Every gripper that leaves the works needs a place for its type and serial number, readable from the finger side while it is mounted on the robot.
- Place: a flat patch on the hard-anodised aluminium top face, 48 × 15 mm, between a socket, a jaw slot and the edge of the body.
- Fingers may sweep over it 3 mm above the face.
- It meets coolant, chips and wiping with rags, at 5 to 60 °C.
- No holes may be made in the housing for it.
- 600 a year, each with a different number, so the blank must take print.

With no holes allowed, the label has to stick on. It is PET film with an adhesive back, which takes print, bears coolant at 60 °C and is cut without any tool of its own. Engraving the housing would avoid the adhesive, but it would cut through the hard coat.

The film is 0.3 mm thick, far below the fingers. At 45 × 13 mm it leaves 1.5 mm at each end of the patch and 1 mm along each side, enough to place it by hand. The ends are full half circles, because a square corner is where a rag or a chip starts to lift a label.

The model, in CadQuery:

```python
"""Label."""

import cadquery as cq

LABEL_T = 0.3
LABEL_L = 45
LABEL_W = 13

result = cq.Workplane("XY").slot2D(LABEL_L, LABEL_W).extrude(LABEL_T)
```
